A pair of upright plates carries a drone's parachute cradle below a tray whose underside is at z 147 (x forward, z up, in mm). M3 screws join each plate to bars at (-56, 143) and (-7, 143) and a spacer at (-72, 123), and the cradle's side, flat against its outer face, at (-14, 103) and (-66, 83); a 10 mm square guide bar passes through at (-39.6, 101.9), tilted 15° with its rear side high, and pushes square to that tilt with 11.4 N. Below, the cradle's floor runs through (-44, 70), rising 15° rearward, and a 6 mm servo spacer crosses at (-3.75, 98) with the servo ahead of it. In a 3 g landing each plate carries about 6 N; 3,000 a year.

The loads are small, so 2 mm phenolic laminate is enough, and routing gives the outline and every hole in one clamping. A flat plate without pockets or countersinks serves on both sides of the aircraft.

The guide bar needs the closest fit. Its window is 10.1 mm high in the direction of the springs' push, so the bar has only 0.1 mm of play there. Along the tilt it is 12.2 mm long, which keeps the cutter's 1.1 mm corner radii clear of the bar's edges. The cradle's sides then shut the bar in, and it needs no screws.

The top edge lies against the tray. The lower edge clears the sloping floor, by about 2 mm at the rear and by far more in front. At the front the plate steps back to pass the servo's spacer with just under 1 mm to spare. All screw holes are 3.2 mm. A slot of 20 × 4 mm and one more hole lie in the upper part.

The part in build123d (millimetres):

```python
"""Hanger plate, drawn lying flat: x runs forward, y is the height z on the aircraft."""

import math
from build123d import *

M3_HOLE = 3.2
PLATE_T = 2
RELIEF_R = 1.1
TRAY_Z = 147
BAR = 8
BAR_XS = (-56, -7)
BAR_Z = TRAY_Z - BAR / 2
HANGER_OUTLINE = [(-69, TRAY_Z, 1), (-69, 129, 2), (-77, 128, 4), (-77, 100, 8), (-71, 79, 3), (-58, 77, 4), (-40, 90, 8), (-8, 96, 4), (-5, 114, 3), (8, 116, 2), (8, TRAY_Z, 1)]
HANGER_SLOT, HANGER_EYE = (-30, 122, 20, 4, 8), (-42, 128)  # the slot: x, z, length, width, slope
HANGER_SPACER, TILT_PIVOT, TILT_LOCK = (-72, 123), (-14, 103), (-66, 83)
FLOOR_AT = (-44, 70)
FLOOR_TILT = 15
EJECTOR_U = -4
GUIDE = 10
SPRING_FITTED = 29


def around(r, angle, centre=(0, 0)):
    return (centre[0] + r * math.cos(math.radians(angle)), centre[1] + r * math.sin(math.radians(angle)))


def outline(corners):
    """A face through corners (x, y, radius)."""
    if sum(a[0] * b[1] - a[1] * b[0] for a, b in zip(corners, corners[1:] + corners[:1])) < 0:
        corners = corners[::-1]
    with BuildSketch() as face:
        Polygon(*[c[:2] for c in corners], align=None)
        for x, y, r in corners:
            if r:
                fillet(face.vertices().sort_by_distance((x, y, 0))[0], r)
    return face.sketch


def on_floor(along, above=0):
    """x and z of a place on the cradle's tilted floor."""
    return around(above, 90 - FLOOR_TILT, around(along, -FLOOR_TILT, FLOOR_AT))


def plate(face, thickness=PLATE_T):
    with BuildPart() as flat:
        extrude(face, amount=thickness, dir=(0, 0, 1))
    return flat.part


x, z, length, width, slope = HANGER_SLOT
with BuildSketch() as face:
    add(outline(HANGER_OUTLINE))
    with Locations((x, z)):
        SlotOverall(length, width, slope, mode=Mode.SUBTRACT)
    with Locations(*[(x, BAR_Z) for x in BAR_XS], HANGER_SPACER, TILT_PIVOT, TILT_LOCK, HANGER_EYE):
        Circle(M3_HOLE / 2, mode=Mode.SUBTRACT)
    with Locations(on_floor(EJECTOR_U, SPRING_FITTED - PLATE_T + GUIDE / 2)):  # for the guide bar, which the cradle's sides shut in
        RectangleRounded(GUIDE + 2 * RELIEF_R, GUIDE + 0.1, RELIEF_R, -FLOOR_TILT, mode=Mode.SUBTRACT)

result = plate(face.sketch)
```
